Cables come up through the centre of a robot's turntable and part there. Design the plate that closes the hole and holds them.

Datum is the rotation axis at the turntable's floor, x forward. Below is a fixed sleeve of 90 mm bore, ending 5 mm under the floor. Six M6 threads, 12 deep, lie at 84 mm radius, at ±22°, ±67° and ±112° from x. A motor flange begins at x = −60.

Two things pass through. One is a 48 mm conduit in a flanged fitting, held by two M5 screws 78 mm apart. The other is a bundle of two 11 mm and two 7 mm leads in a split rubber grommet for a 32 mm hole, which can be had with a side tongue 20 mm wide.

The leads arrive with their plugs already on. The cables pull and twist lightly as the axis turns ±180°.

Both openings should lie over the sleeve's 90 mm bore, or the cables would bend over its rim. The conduit's 49 mm hole sits at y = −20 and the 32 mm hole at y = 29. Their outer edges reach 44.5 and 45 mm, and a web of 8.5 mm remains between them.

Plugs won't go through a 32 mm hole, so a 20 mm slot runs from it to the rim. The leads slip in sideways, and the grommet's tongue closes the slot.

The plate is a disc of 95 mm radius, cut straight at x = −56 to clear the motor by 4 mm. At 6 mm thick it takes the fitting's M5 threads directly, so no nuts are needed underneath.

It is mild steel S235, cut by laser, then drilled and tapped, and painted.

The model, in CadQuery:

```python
"""Well cover."""

import math
import cadquery as cq

CLEARANCE = {3: 3.4, 4: 4.5, 5: 5.5, 6: 6.6, 8: 9, 10: 11, 12: 13.5, 16: 17.5}

WELL_COVER_R, WELL_COVER_T, WELL_COVER_BACK = 95, 6, -56
CONDUIT_D, CONDUIT_AT, LEADS_AT, GROMMET_D = 48, (0, -20), (0, 29), 32
LEADS_SLOT = 20  # from the grommet's hole to the cover's edge, for the leads with their plugs on


def polar(r, angle):
    return r * math.cos(math.radians(angle)), r * math.sin(math.radians(angle))


WELL_COVER_SPOTS = [polar(WELL_COVER_R - 11, a) for a in (-112, -67, -22, 22, 67, 112)]
GLAND_SPOTS = [(CONDUIT_AT[0] + u, CONDUIT_AT[1]) for u in (-39, 39)]

slot_length = WELL_COVER_R + 1 - LEADS_AT[1]

result = (
    cq.Workplane("XY")
    .circle(WELL_COVER_R)
    .extrude(WELL_COVER_T)
    .intersect(
        cq.Workplane("XY", origin=(WELL_COVER_BACK, 0, 0))
        .box(200, 400, WELL_COVER_T, centered=(False, True, False))
    )
    .faces(">Z")
    .workplane(origin=(0, 0, 0))
    .pushPoints(WELL_COVER_SPOTS)
    .hole(CLEARANCE[6])
    .pushPoints([CONDUIT_AT])
    .hole(CONDUIT_D + 1)
    .pushPoints([LEADS_AT])
    .hole(GROMMET_D)
    .pushPoints([(LEADS_AT[0], LEADS_AT[1] + slot_length / 2)])
    .rect(LEADS_SLOT, slot_length)
    .cutThruAll()
    .pushPoints(GLAND_SPOTS)
    .hole(5)
)
```
